Three rotors of a vacuum pump stand end to end on one line, each in its own plain bearings. A loose piece between each pair must pass the torque on, although the rotors are never perfectly in line.

- The two facing shaft ends are 25.96 mm in diameter and 2 mm apart; end play can bring them 0.06 mm closer.
- Each end has a slot right across it, 8 mm wide and 3 mm deep. The two slots stand at 90° to each other.
- Both ends run in one 26 mm bore, so their axes may lie 0.04 mm apart and tilt slightly.
- Pressure oil enters the bore at the gap and must get past this piece to the bearings on either side.
- Torque at most 3 N m at 1,500 rpm, always in one direction; oil up to 90 °C.
- Two go into each pump, so 8,000 are needed a year.

A disc with a tongue on each face, crossed at 90°, lets each shaft end slide along its own tongue. Offset and tilt then put little side load on the bearings.

All its shapes lie along one axis, so it can be pressed and sintered in steel without cutting, which suits 8,000 a year.

- **Thickness.** The disc is 1.8 mm and each tongue 3 mm, 7.8 mm in all. The slot floors are 8 mm apart, or 7.94 mm with the end play taken up, so the piece never jams between the rotors.
- **Tongues.** They are 7.85 mm wide, with 0.15 mm of play in the slots, and span the full diameter. At 3 N m, two forces 12.2 mm apart are 246 N each. On 12.2 x 2.8 mm of flank that is about 7 MPa.
- **Diameter.** 25.7 mm leaves 0.15 mm all round in the bore. That gives the disc room to float and lets the oil past to both bearings.

The part in build123d (millimetres):

```python
"""Oldham coupling."""

from build123d import *

STUB_D = 26
DRIVE_SLOT = 8
TONGUE_H = 3
OLDHAM_T = 1.8


def level(z):
    return Plane.XY.offset(z)


def span(x0, y0, x1, y1, r=0):
    """Corners (x, y, radius) of a rectangle."""
    (x0, x1), (y0, y1) = sorted((x0, x1)), sorted((y0, y1))
    return [(x0, y0, r), (x1, y0, r), (x1, y1, r), (x0, y1, r)]


def rect(w, h, r=0, at=(0, 0)):
    return span(at[0] - w / 2, at[1] - h / 2, at[0] + w / 2, at[1] + h / 2, r)


def outline(corners):
    with BuildSketch(mode=Mode.PRIVATE) as sketch:
        Polygon(*[c[:2] for c in corners], align=None)
        for x, y, r in corners:
            if r:
                fillet(sketch.vertices().sort_by_distance((x, y, 0))[0], r)
    return sketch.face()


def prism(plane, corners, height, taper=0, mode=Mode.ADD, blend=0):
    """An outline, extruded; it narrows away from the plane by the taper, and blend rounds its top."""
    with BuildPart(mode=Mode.PRIVATE) as body:
        extrude(outline(corners), height, dir=(0, 0, 1))
        if taper:
            draft(body.faces() - body.faces().filter_by(Plane.XY), Plane.XY, taper if height > 0 else -taper)
        if blend:
            fillet(body.edges().group_by(Axis.Z)[-1], blend)
    add(plane * body.part, mode=mode)


OLDHAM_D, TONGUE_W = STUB_D - 0.3, DRIVE_SLOT - 0.15

with BuildPart() as p:
    Box(STUB_D, STUB_D, OLDHAM_T)
    prism(level(OLDHAM_T / 2), rect(TONGUE_W, STUB_D), TONGUE_H)
    prism(level(-OLDHAM_T / 2), rect(STUB_D, TONGUE_W), -TONGUE_H)
    Cylinder(OLDHAM_D / 2, STUB_D, mode=Mode.INTERSECT)

result = p.part
```
